A coil spring presses a vehicle's drive wheel to the floor. Its lower end stands on an aluminium saddle that is narrower than the spring, and needs a seat there.

- Saddle: flat, 32 mm wide, with a hole 12 mm across and 5 mm deep in its middle. Columns rise on both sides, 70 mm apart.
- Spring: 42 mm outside, 33 mm inside, 4.5 mm wire, closed ends.
- The spring's end must stand 3 mm above the saddle.
- Force: 390 N at rest, 520 N with the wheel fully raised, always downward.
- The spring must stay centred as the wheel moves 15 mm up and down.
- Needed: 600 a year.

The wire's centreline runs 18.75 mm from the axis, but the saddle reaches only 16 mm. Part of every end coil would therefore hang in the air. A 42 mm flange, 3 mm thick, carries the coil all round and sets the required height.

All its features are round, so it is turned from free-cutting steel bar. Steel also takes the spring's hard end better than the aluminium saddle would.

Above the flange a 32 mm pilot, 6 mm high, enters the spring with 0.5 mm to spare a side. Its 1 mm chamfer guides the coil on. Below, an 11.9 mm spigot locates the seat in the saddle's hole. The spigot is 4 mm long in a 5 mm hole, so the flange seats before the spigot touches bottom. The load always presses downward, so no screw is needed.

CAD program (CadQuery, mm):

```python
"""Spring seat. Centres the spring on the carrier's saddle."""

import cadquery as cq

LEAD_IN = 0.5
SPRING_D = 42
SPRING_SEAT_SPIGOT, SPRING_SEAT_FLANGE, SPRING_PILOT = (12, 4), 3, (32, 6)

piece = (
    cq.Workplane("XY")
    .circle(SPRING_D / 2)
    .extrude(SPRING_SEAT_FLANGE)
    .edges("%CIRCLE")
    .chamfer(0.3)
)

pilot = (
    cq.Workplane("XY", origin=(0, 0, SPRING_SEAT_FLANGE))
    .circle(SPRING_PILOT[0] / 2)
    .extrude(SPRING_PILOT[1])
    .faces(">Z")
    .edges()
    .chamfer(1)
)

spigot = (
    cq.Workplane("XY")
    .circle((SPRING_SEAT_SPIGOT[0] - 0.1) / 2)
    .extrude(-SPRING_SEAT_SPIGOT[1])
    .faces("<Z")
    .edges()
    .chamfer(LEAD_IN)
)

result = piece.union(pilot).union(spigot)
```
